Design the 4-inch propeller (101.6 mm) for the two rotors of a racing quadcopter that turn clockwise seen from above.

All heights are from the motor's seat, a flat 9.2 mm across. The shaft has a plain foot 4.97 mm in diameter up to 3 mm, then an M5 thread up to 12 mm. A flanged lock nut 6.2 mm high clamps the propeller, and all of it must sit on the shaft. Its flange is 10.8 mm across.

At 32,000 rpm we want 7.5 N of thrust, and the motor can give 0.065 N m there, no more. Other parts stand about 2 mm outside the blade tips, so the diameter is fixed. Blades will hit gates and grass. Quantity: 600 a year, plus spares.

At 32,000 rpm the tips run at 170 m/s, so the material must be stiff and tough and still fill thin edges. PA6-GF30 does this. The propeller is moulded from a sprue on its axis, so all three blades fill alike. The hole is then drilled and reamed to 5.0 mm, which centres on the 4.97 mm foot with 0.03 mm of play.

The hub is 5.8 mm high, since 12 − 6.2 mm is what the nut leaves. At 12.8 mm across, it carries the whole nut flange.

Seen from above, the blades are about 11.5 mm wide at most. Their angle is 22 degrees at 20 mm radius and falls to 15.5 degrees at the tip; thickness falls from 1.4 to 0.8 mm between the same places. The root thickens and blends into the hub. The blades do not overlap and the hub is drafted both ways, so a plain two-plate tool opens along the axis. Thrust and torque remain to be tested.

The model, in build123d:

```python
"""Clockwise propeller."""

import math
from functools import cache
from build123d import *

PROP_D, BLADES = 101.6, 3
HUB_D, HUB_H, HUB_BORE, HUB_LEAD, HUB_CROWN = 12.8, 5.8, 5, 0.3, 0.1  # the bore is reamed for the plain foot of an M5 motor shaft
BLADE_ROWS = [  # radius, leading edge, trailing edge, height of the chord's middle, blade angle, thickness; the first three rows are the root's blend into the hub
    (3.2, 5, -4.8, 2.5, 6, 4.6), (4.8, 4.6, -4, 2.6, 9, 4), (6.4, 4.5, -3.4, 2.7, 12, 3), (8, 5, -3.8, 2.8, 15, 2.1), (10.5, 5.8, -4.7, 2.9, 18.5, 1.75), (14, 6.4, -5.1, 3.1, 21, 1.55),
    (20, 6.8, -4.7, 3.1, 22, 1.4), (27, 6.8, -4.3, 2.9, 21, 1.3), (35, 6.2, -3.9, 2.7, 18.5, 1.2), (43, 4.5, -3.6, 2.6, 16.5, 1.05), (48, 2.9, -3.4, 2.7, 16, 0.95), (50, 1.9, -3.1, 2.8, 15.5, 0.9),
    (PROP_D / 2, 1, -2.3, 2.8, 15.5, 0.8)]
AEROFOIL = [(0, 0), (0.02, 0.4), (0.08, 0.74), (0.18, 0.94), (0.33, 1), (0.6, 0.95), (0.85, 0.66), (1, 0.25)]  # shares of the chord and of the thickness
BLADE_CAMBER, BLADE_STEP = 0.04, 1.7


def blade_rows():
    """Rows at close steps, on curves that pass through the given ones and never overshoot them."""
    rates = [[(v - u) / (b[0] - a[0]) for u, v in zip(a, b)] for a, b in zip(BLADE_ROWS, BLADE_ROWS[1:])]
    slopes = [rates[0], *([2 * p * q / (p + q) if p * q > 0 else 0 for p, q in zip(a, b)] for a, b in zip(rates, rates[1:])), rates[-1]]
    rows = []
    for a, b, start, end in zip(BLADE_ROWS, BLADE_ROWS[1:], slopes, slopes[1:]):
        span = b[0] - a[0]
        steps = math.ceil(span / BLADE_STEP)
        for t in (k / steps for k in range(steps)):
            rows.append([(1 - t) ** 2 * ((1 + 2 * t) * u + t * span * p) + t * t * ((3 - 2 * t) * v + (t - 1) * span * q) for u, v, p, q in zip(a, b, start, end)])
    return rows + BLADE_ROWS[-1:]


def camber_point(row, hand, share):
    """A point of a blade's mean line, at a share of the chord from the leading edge."""
    r, lead, trail, z, angle, _ = row
    chord = lead - trail
    return Vector(r, hand * (lead - share * chord), z + chord * ((0.5 - share) * math.tan(math.radians(angle)) + 4 * BLADE_CAMBER * share * (1 - share)))


def aerofoil(row, hand):
    """A curve over the back, round the nose and along the face, closed by a trailing edge of about 0.3."""
    spots = AEROFOIL[:0:-1] + [(share, -thick) for share, thick in AEROFOIL]
    skin = Edge.make_spline([camber_point(row, hand, share) + Vector(0, 0, thick * row[5] / 2) for share, thick in spots],
                            parameters=[1 - math.copysign(math.sqrt(share), thick) for share, thick in spots])
    return Wire([skin, Edge.make_line(skin @ 1, skin @ 0)])


@cache
def propeller(hand):
    """Origin: the middle of the hub's seat."""
    r, bore = HUB_D / 2, HUB_BORE / 2
    with BuildPart() as blade:
        loft([Face(aerofoil(row, hand)) for row in blade_rows()])
    with BuildPart() as prop:
        with BuildSketch(Plane.XZ.rotated((0, 0, 180 / BLADES))):
            with BuildLine():
                flank = ThreePointArc((r - HUB_CROWN, 0), (r, HUB_H / 2), (r - HUB_CROWN, HUB_H))  # drafted both ways
                Polyline(flank @ 1, (bore, HUB_H), (bore, HUB_LEAD), (bore + HUB_LEAD, 0), flank @ 0)
            make_face()
        revolve(axis=Axis.Z)
        add([blade.part.rotate(Axis.Z, k * 360 / BLADES) for k in range(BLADES)])
    return prop.part


result = propeller(-1)
```
